- The robot's last piece: tools are bolted to it and taken off again for years. 400 a year.
- Front face, the datum: ISO 9409-1-31.5-4-M5. That is 40 h8 outside, a 20 H7 recess free for 6 mm, four M5 threads on a 31.5 mm circle, and a 5 H7 pin hole midway between two of them.
- Behind it: gear output face at 12.5 mm, 22 mm across, with six M3 threads 6 mm deep on a 14 mm circle and a 2 mm pin.
- The gear's fixed housing starts 15.5 mm behind the datum. Round it stands a fixed ring, 36 mm inside and 48 mm outside, whose front is 15 mm behind the datum. The heads of its six M2.5 screws, 4.5 mm across on a 42 mm circle, stand out of it to 12.5 mm behind the datum.
- Loads: 2 kg with its centre 100 mm ahead; 8.3 N m peak about the axis.
- Dry indoor air.

The standard fixes the front and the gear fixes the back, with 12.5 mm between them. What is left to me is how to bolt the flange on without spoiling the recess, and how to make threads that last.

The output screws can only go in from the front, through the 20 mm recess. I deepen it to 9.5 mm. The M3 heads, 3 mm high, then lie in the last 3.5 mm and the standard's 6 mm stays free. A 3 mm web remains under them.

Behind, a 26 mm hub reaches over the gear's output by 2 mm to centre on it, and ends 1 mm short of the gear's housing. The 40 mm disc is 11 mm thick, which leaves 1.5 mm to the screw heads of the fixed ring, and the M5 threads go right through it. A tool's screws may go in 11 mm at most: at 15.5 mm they strike the gear's housing and jam the axis.

Tools come and go, so the threads are in steel. It is turned from C45, drilled and reamed, then nickel plated against rust. The nickel is 5 µm thick and takes 10 µm off a bore, while 5 H7 has only 12 µm in all. So the pin holes are plugged in the bath and oiled afterwards. The other fits are turned to come right after plating: bores 10 µm larger, the outside 10 µm smaller.

The part in FreeCAD (millimetres):

```python
"""Tool flange."""

import math
import FreeCAD as App
import Part
from FreeCAD import Vector

WRIST_LENGTH = 70
LEAD = 0.5  # lead-in chamfers
CLEAR = {2.5: 2.9, 3: 3.4, 4: 4.5, 5: 5.5, 6: 6.6, 8: 9}


def polar(radius, angle):
    return radius * math.cos(math.radians(angle)), radius * math.sin(math.radians(angle))


def ring(count, diameter):
    """A bolt circle; it straddles the first axis."""
    first = 180 / count
    return [polar(diameter / 2, first + 360 * k / count) for k in range(count)]


GEAR_11_FRONT, GEAR_11_OUTPUT = 16, 22
GEAR_11_OUT_CIRCLE, GEAR_11_OUT_COUNT, GEAR_11_OUT_SCREW = 14, 6, 3
RECESS = 2  # depth of the pilot that takes a gear's output
J6_LEVEL = 41.5
FLANGE, FLANGE_THICK, FLANGE_CIRCLE, FLANGE_RECESS, FLANGE_RECESS_DEPTH, FLANGE_PIN = 40, 11, 31.5, 20, 6, 5
FLANGE_HUB, HEAD_ROOM = 26, 3.5  # the heads of its own screws lie below the standard's recess


def corners(profile):
    """The points of a half section (radius, z, chamfer)."""
    points = []
    for before, (r, z, *broken), after in zip(profile[-1:] + profile, profile, profile[1:] + profile[:1]):
        for other in (before, after) if broken else ():
            part = broken[0] / math.dist(other[:2], (r, z))
            points.append((r + (other[0] - r) * part, z + (other[1] - z) * part))
        if not broken:
            points.append((r, z))
    return points


def turn(profile):
    points = [Vector(r, 0, z) for r, z in corners(profile)]
    section = Part.Face(Part.makePolygon(points + points[:1]))
    return section.revolve(Vector(0, 0, 0), Vector(0, 0, 1), 360)


def holes(level, spots, d, depth):
    return [Part.makeCylinder(d / 2, depth, Vector(x, y, level - depth)) for x, y in spots]


FLANGE_FLOOR, FLANGE_SEAT = FLANGE_RECESS_DEPTH + HEAD_ROOM, WRIST_LENGTH - J6_LEVEL - GEAR_11_FRONT
FLANGE_WEB = FLANGE_SEAT - FLANGE_FLOOR
FLANGE_PROFILE = [
    (0, -FLANGE_SEAT), (GEAR_11_OUTPUT / 2, -FLANGE_SEAT), (GEAR_11_OUTPUT / 2, -FLANGE_SEAT - RECESS, 0.3), (FLANGE_HUB / 2, -FLANGE_SEAT - RECESS, 0.3),
    (FLANGE_HUB / 2, -FLANGE_THICK), (FLANGE / 2 - 0.01, -FLANGE_THICK, LEAD),
    (FLANGE / 2 - 0.01, 0, LEAD), (FLANGE_RECESS / 2, 0, LEAD), (FLANGE_RECESS / 2, -FLANGE_FLOOR), (0, -FLANGE_FLOOR)]

# tool screws
cuts = holes(0, ring(4, FLANGE_CIRCLE), 5, FLANGE_THICK)

# tool pin H7, with the drill's point below it
pin_radius, pin_depth = FLANGE_PIN / 2, 7
pin_hole = turn([(0, 0), (pin_radius, 0), (pin_radius, -pin_depth), (0, -pin_depth - 0.6 * pin_radius)])
cuts.append(pin_hole.translated(Vector(FLANGE_CIRCLE / 2, 0, 0)))

# output screws
cuts += holes(-FLANGE_FLOOR, ring(GEAR_11_OUT_COUNT, GEAR_11_OUT_CIRCLE), CLEAR[3], FLANGE_WEB)

# output pin
cuts += holes(-FLANGE_FLOOR, [(GEAR_11_OUT_CIRCLE / 2, 0)], GEAR_11_OUT_SCREW - 1, FLANGE_WEB)

result = turn(FLANGE_PROFILE).cut(cuts)
Part.show(result)
```
